Right half of the cover round a robot's wrist, at the end of the forearm. Datum: the wrist's pitch axis, which runs along y (left); z goes up the forearm.

- The hand's tongue sits in the middle of the wrist: 43 wide, R30 about the axis, swinging ±45°.
- On the right the wrist's drive, Ø52, reaches out to y −30.1.
- Above, a cover of Ø71 starts at z 47; the two should look like one surface.
- The left half is screwed to the forearm and meets this one at y 0. It offers two pilot holes for 2.9 mm tapping screws, at x ±22, z 40. On this side there is no metal to screw to.
- The drive gives off some heat.
- 80 a year, visible.

With nothing metal in reach, this half hangs on its twin. Two bosses of Ø9 run to the parting plane, and tapping screws pass through them into the left half. Their heads lie deep in 6.2 mm holes.

The top edge, at z 46.5, is almost a circle of Ø71, so only a 0.5 seam shows to the next cover. Below, the section grows squarer and becomes a flat cheek outside the drive. Its skin lies at about y −35 and is 2 thick, which leaves almost 3 to the drive's end.

The cheek ends in the same R30 as the tongue, so both outlines match when the hand is straight. Its inner opening starts at y −23, 1.5 from the tongue, and goes up to z 32, 2 above it. A slit 2.4 wide lets warm air out.

It is powder-printed in PA12 and painted.

The part in CadQuery (millimetres):

```python
"""Wrist shell right."""

import math
import cadquery as cq

FIX_CLEAR = 3.4
FIX_FLOOR = 2.3
FIX_BOSS = 9
FIX_SINK = 6.2
WALL = 2
WRIST_ROWS = [(-32, -32, 32, 35, 7), (0, -32, 32, 35, 7), (25, -32, 32, 35.5, 4), (46.5, -35.5, 35.5, 35.5, 2.1)]


def bolt_circle(radius, count, start=0.0):
    return [(radius * math.cos(a), radius * math.sin(a)) for a in (math.radians(start + 360 * k / count) for k in range(count))]


def evened(rows, count):
    """Rows at even steps, on curves that pass through the given ones and never overshoot them."""
    steps = [math.hypot(b[0] - a[0], max(abs(v - u) for u, v in zip(a[1:4], b[1:4]))) for a, b in zip(rows, rows[1:])]
    rates = [[(v - u) / h for u, v in zip(a, b)] for a, b, h in zip(rows, rows[1:], steps)]
    slopes = [rates[0], *([2 * p * q / (p + q) if p * q > 0 else 0 for p, q in zip(a, b)] for a, b in zip(rates, rates[1:])), rates[-1]]
    out = []
    for i in range(count):
        s, k = i * sum(steps) / (count - 1), 0
        while k < len(steps) - 1 and s > steps[k]:
            s, k = s - steps[k], k + 1
        t, h = s / steps[k], steps[k]
        out.append([(1 + 2 * t) * (1 - t) ** 2 * a + t * (1 - t) ** 2 * h * p + t * t * (3 - 2 * t) * b + t * t * (t - 1) * h * q for a, b, p, q in zip(rows[k], rows[k + 1], slopes[k], slopes[k + 1])])
    return out


def closed_curve(points):
    edge = cq.Edge.makeSpline([cq.Vector(*p) for p in points], periodic=True, parameters=list(range(len(points) + 1)))
    return cq.Wire.assembleEdges([edge])


def section(z, back, front, half, full):
    points = []
    for c, s in bolt_circle(1, 20, 198):
        r = (abs(c) ** full + abs(s) ** full) ** (-1 / full)
        points.append(((back + front) / 2 + (front - back) / 2 * r * c, half * r * s, z))
    return closed_curve(points)


def body(rows, wall=0.0, ends=(-1, -1)):
    """A smooth solid along Z through rows. With a wall it is the room inside, whose ends lie so far inside the first and last row."""
    if wall:
        near = [(max(k - 1, 0), min(k + 1, len(rows) - 1)) for k in range(len(rows))]
        walls = [[wall * min(math.hypot(1, (q - p) / (rows[b][0] - rows[a][0])), 2.5) for p, q in zip(rows[a][1:4], rows[b][1:4])] for a, b in near]
        shifts = [ends[0], *[0] * (len(rows) - 2), -ends[1]]
        rows = [(r[0] + dz, r[1] + w[0], r[2] - w[1], r[3] - w[2], r[4]) for r, w, dz in zip(rows, walls, shifts)]
    return cq.Workplane(obj=cq.Solid.makeLoft([section(*r) for r in evened(rows, 2 * len(rows) - 1)]))


TAB_X, TAB_Z = 50, 80
WRIST_R = 30
WRIST_TONGUE = 21.5
WRIST_TIES = [(x, 40) for x in (-22, 22)]
WRIST_VENT = [(6, -17, 1.2), (-2, -6, 1.2)]


def forked(rows, radius, wall):
    """A fork's body: its cheeks end round, under their axis."""
    r = radius - wall
    angle = math.atan2(TAB_Z, TAB_X) - math.acos(r / math.hypot(TAB_X, TAB_Z))
    u, v = r * math.cos(angle), r * math.sin(angle)
    cheeks = (
        cq.Workplane("XZ")
        .moveTo(-u, v)
        .threePointArc((0, -r), (u, v))
        .lineTo(TAB_X, TAB_Z)
        .lineTo(-TAB_X, TAB_Z)
        .close()
        .extrude(60, both=True)
    )
    return body(rows, wall).intersect(cheeks)


# The cover: the outer body less its room, with a boss left at each tie
bosses = cq.Workplane("XZ").pushPoints(WRIST_TIES).circle(FIX_BOSS / 2).extrude(50, both=True)
room = forked(WRIST_ROWS, WRIST_R, WALL).cut(bosses)
shell = forked(WRIST_ROWS, WRIST_R, 0).cut(room)

# Room for the tongue between the cheeks
tongue = (
    cq.Workplane("XY")
    .box(100, 2 * (WRIST_TONGUE + 1.5), WRIST_R + 2 + 50)
    .edges("|X")
    .fillet(1)
    .translate((0, 0, (WRIST_R + 2 - 50) / 2))
)
shell = shell.cut(tongue)

# Vent
(x0, z0, vent_r), (x1, z1, _) = WRIST_VENT
vent = (
    cq.Workplane("XZ")
    .center((x0 + x1) / 2, (z0 + z1) / 2)
    .slot2D(math.hypot(x1 - x0, z1 - z0) + 2 * vent_r, 2 * vent_r, math.degrees(math.atan2(z1 - z0, x1 - x0)))
    .extrude(45, both=True)
)
shell = shell.cut(vent)

# Sunk screws at the ties
clear = cq.Workplane("XZ").workplane(offset=-1).pushPoints(WRIST_TIES).circle(FIX_CLEAR / 2).extrude(5)
sink = cq.Workplane("XZ").workplane(offset=FIX_FLOOR).pushPoints(WRIST_TIES).circle(FIX_SINK / 2).extrude(130)
shell = shell.cut(clear).cut(sink)

# The part of the cover on the right of its parting plane
result = shell.intersect(cq.Workplane("XY").box(200, 100, 200).translate((0, -50, 0)))
```
